A drone's slide-in battery needs its case closed from above, for good. Taking the case's rim as z = 0 and its front end as y = 0, the rim is 37 x 87 mm with 1 mm walls; a circuit board's top lies at z = 3.7 and carries a contact socket 21.2 wide and 3.2 tall at the front, and at the back a USB socket 7.5 wide and 2.45 tall at x = -5.5 and a button 6.8 wide at x = 6.5, whose top lies 2.7 above the board. Behind the end wall the button has a flange 9 wide, whose top lies 3.3 above the board; the lid must hold it back. Under each of the three, a tongue of the case's wall rises from the rim to z = 3.65 and closes the end there. At the front corners, outside x = ±14 and up to y = 3, the rim lies 0.6 mm lower, for the lid to fill. The drone's bay allows 1.2 mm of height at the sides and 8.6 mm over the middle 28.6 mm; behind y = 81 the pack is in the open, where thumb and finger pull it out. It is handled daily, and 60,000 are required each year.

The bay's stepped opening sets the cross-section: a 1 mm flange on the rim and a 28 mm wide ridge rising to 8.3 mm, with 1 mm walls over the board. A 0.6 mm cove at the ridge's foot eases the corner that handling would load most.

Since the case is never reopened, I bond it with solvent, which suits ABS on ABS. A rib under each flange laps the inside of the case's wall, locating the lid and adding bonding area.

Three notches in the ends clear the contacts, USB socket and button. They open downward and their sides lean 3°, so the mould's halves can shut there and no slides are needed. The front corners of the flange are bevelled to find the bay.

At the back, three cross ribs 0.5 mm high give the thumb a grip. They lie behind y = 81, where the bay no longer limits height.

The model, in CadQuery:

```python
"""Battery lid. The case's rim lies at z = 35.7 here, and its front end at y = -27."""

import math
import cadquery as cq

SIDES = (1, -1)
DRAFT, SHUT_OFF = 1.0, 3.0  # of the walls, and of a window's edges where the mould's halves shut on each other
COVE = 0.6
PACK_FRONT, PACK_BACK, PACK_HALF, RIDGE_HALF = -27, 60, 18.5, 14
PACK_SEAM = 35.7
PACK_TOP = 36.7
RIDGE_TOP = 44
PACK_WALL = 1.0
PACK_LEAD_IN, NOSE_DROP, GRIP_YS = 1.5, 0.6, (56, 57.4, 58.8)
PACK_BOARD = (25, 84.6, 0.8)
PACK_BOARD_Z = 38.6
PORT_Z = PACK_BOARD_Z + PACK_BOARD[2]
USB_X = -5.5
BUTTON_X = 6.5
BUTTON_HALF = 3.4
CONTACT_HALF = 10.6
PACK_MIDDLE = (PACK_FRONT + PACK_BACK) / 2


def tan(degrees):
    return math.tan(math.radians(degrees))


def pack_block(half, root, tip, inset=0.0, draft=DRAFT):
    """The pack's rounded plan raised from the height root to the height tip, narrowing toward the tip by its draft."""
    plan = (
        cq.Sketch()
        .rect(2 * (half - inset), PACK_BACK - PACK_FRONT - 2 * inset)
        .vertices()
        .fillet(1.6 - inset)
    )
    return (
        cq.Workplane("XY", origin=(0, PACK_MIDDLE, root))
        .placeSketch(plan)
        .extrude(tip - root, taper=draft)
    )


def flared(x, y, length, width, root, tip, draft):
    """A block that has the given length and width at its tip, and widens toward its root."""
    height = abs(tip - root)
    widening = 2 * height * tan(draft)
    plane = cq.Plane(origin=(x, y, root), xDir=(1, 0, 0), normal=(0, 0, tip - root))
    return (
        cq.Workplane(plane)
        .rect(length + widening, width + widening)
        .extrude(height, taper=draft)
    )


def pack_ports():
    """Notches in the lid's ends: y of the end, x of the middle, width at the top, top."""
    return [
        (PACK_FRONT, 0, 2 * CONTACT_HALF + 0.3, PORT_Z + 3.3),
        (PACK_BACK, USB_X, 8, PORT_Z + 3.0),
        (PACK_BACK, BUTTON_X, 2 * BUTTON_HALF + 0.4, PORT_Z + 2.9),
    ]


def lid_corner():
    """The lid's bevelled front corners reach down into the case's rim."""
    return (
        cq.Workplane("XY", origin=(RIDGE_HALF, PACK_FRONT, PACK_SEAM - NOSE_DROP))
        .box(PACK_HALF - RIDGE_HALF, 2 * PACK_LEAD_IN, NOSE_DROP, centered=False)
        .edges("|Z and >X and <Y")
        .fillet(1.6)
    )


def make_battery_lid():
    # the ridge on its plate, with a cove round its foot
    lid = (
        pack_block(PACK_HALF, PACK_SEAM, PACK_TOP, -1, 0)
        .union(pack_block(RIDGE_HALF, PACK_TOP, RIDGE_TOP))
        .edges(
            cq.selectors.BoxSelector(
                (-RIDGE_HALF - 0.5, PACK_FRONT - 0.5, PACK_TOP - 0.1),
                (RIDGE_HALF + 0.5, PACK_BACK + 0.5, PACK_TOP + 0.1),
            )
        )
        .fillet(COVE)
        .intersect(pack_block(PACK_HALF, PACK_SEAM, RIDGE_TOP, draft=0))
        .faces(">Z")
        .edges()
        .fillet(0.8)
    )

    # the room within, with a cove round its floor
    room = (
        pack_block(RIDGE_HALF, PACK_SEAM, RIDGE_TOP - PACK_WALL, PACK_WALL)
        .faces(">Z")
        .edges()
        .fillet(COVE)
    )
    lid = lid.cut(room)

    for side in SIDES:
        x = side * (PACK_HALF - PACK_WALL - 0.53)
        # laps the case's wall, and is bonded to it
        lid = lid.union(
            flared(x, PACK_MIDDLE, 1.0, PACK_BACK - PACK_FRONT - 6, PACK_SEAM + 0.3, PACK_SEAM - 0.8, 0.6)
        )

    corner = lid_corner()
    lid = lid.union(corner).union(corner.mirror("YZ"))

    bevel = (
        cq.Workplane("YZ", origin=(RIDGE_HALF + 0.05, 0, 0))
        .polyline(
            [
                (PACK_FRONT - 0.1, PACK_TOP - 0.55),
                (PACK_FRONT + 2 * PACK_LEAD_IN, PACK_TOP + 0.01),
                (PACK_FRONT + 2 * PACK_LEAD_IN, PACK_TOP + 1),
                (PACK_FRONT - 0.1, PACK_TOP + 1),
            ]
        )
        .close()
        .extrude(PACK_HALF + 1 - (RIDGE_HALF + 0.05))
    )
    lid = lid.cut(bevel).cut(bevel.mirror("YZ"))

    for y in GRIP_YS:  # for the thumb
        lid = lid.union(flared(0, y, 2 * (RIDGE_HALF - 2), 0.6, RIDGE_TOP - 0.3, RIDGE_TOP + 0.5, 0.6))

    for y, x, width, top in pack_ports():
        lid = lid.cut(flared(x, y, width, 2 * 1.7, PACK_SEAM, top, SHUT_OFF))
    return lid


result = make_battery_lid()
```
